- Closes the open inboard side of a rover's hollow wheel leg, which carries the wheel motor's cables.
- Datum: wheel axle; x up the leg.
- The leg's face is 110 wide, rounded about the axle below and square at x = 220. Its rim is 7 wide beside the cable pocket, and 11 wide round an 88 mm hole at the axle.
- Six screw heads, sunk in 7.6 mm holes, lie round the axle at radius 49.5, every 60° from 30°. They must stay covered.
- Two cable plug pairs lie side by side at x = 118. Someone must be able to part them without opening the whole leg.
- Only thrown sand and gravel load it.
- Yearly need: eight.

This is a flat lid with hardly any load, so 1.5 mm 5052 sheet is enough. It is laser-cut to the leg's own outline, with no overhang to catch on rocks.

The plug pairs get a window of 50 × 22 mm with its long side across the leg, centred at x = 118. A rubber blanking plug can snap into it, and a hand unplugs the wheel without a screwdriver.

Twelve 3.4 mm holes take M3 screws. Six sit on the 49.5 mm radius round the lower end, from 105° to 255° in steps of 30°. That puts them 15° away from the sunk heads, about 13 mm, so threads and heads don't meet. The other six run up the sides at x = 45, 120 and 195, 51.5 mm off the middle, which is the centre of the 7 mm rim. Black anodising finishes it.

CAD program (CadQuery, mm):

```python
"""Leg cover."""

from math import cos, radians, sin
import cadquery as cq

WHEEL_R = 170
STEER_Z = 472  # mounting face of the steering actuators
CLEARANCE = {3: 3.4, 4: 4.5, 5: 5.5, 6: 6.6}
THIN = 1.52
OUTPUT_Z = -20
ADAPTER_H = 14
SENSOR_H = 42
FOOT_FLOOR = 6
LEG_W = 110
LEG_T = 22
LEG_Y = 74
LEG_TOP_T = 20
HUB_R = 49.5
PORT_X, PORT_W, PORT_H = 118, 50, 22
ADAPTER_Z = STEER_Z + OUTPUT_Z - ADAPTER_H
SENSOR_Z = ADAPTER_Z - SENSOR_H
LEG_TOP_Z = SENSOR_Z - FOOT_FLOOR - LEG_TOP_T
LEG_L = LEG_TOP_Z + LEG_TOP_T - WHEEL_R
BOTH = (-1, 1)


def polar(r, angle):
    return (r * cos(radians(angle)), r * sin(radians(angle)))


LEG_COVER_SCREWS = [polar(HUB_R, a) for a in range(105, 256, 30)] + [
    (x, s * (LEG_W / 2 - 3.5)) for s in BOTH for x in (45, 120, 195)
]

cover = (
    cq.Workplane("XY", origin=(0, 0, LEG_Y + LEG_T))
    .moveTo(0, -LEG_W / 2)
    .lineTo(LEG_L, -LEG_W / 2)
    .lineTo(LEG_L, LEG_W / 2)
    .lineTo(0, LEG_W / 2)
    .threePointArc((-LEG_W / 2, 0), (0, -LEG_W / 2))
    .close()
    .extrude(THIN)
    .edges("|Z and >X")
    .fillet(3)
)

port = (
    cq.Workplane("XY", origin=(PORT_X, 0, LEG_Y + LEG_T))
    .rect(PORT_H, PORT_W)
    .extrude(THIN)
    .edges("|Z")
    .fillet(4)
)

screws = (
    cq.Workplane("XY", origin=(0, 0, LEG_Y + LEG_T))
    .pushPoints(LEG_COVER_SCREWS)
    .circle(CLEARANCE[3] / 2)
    .extrude(THIN)
)

result = cover.cut(port).cut(screws)
```
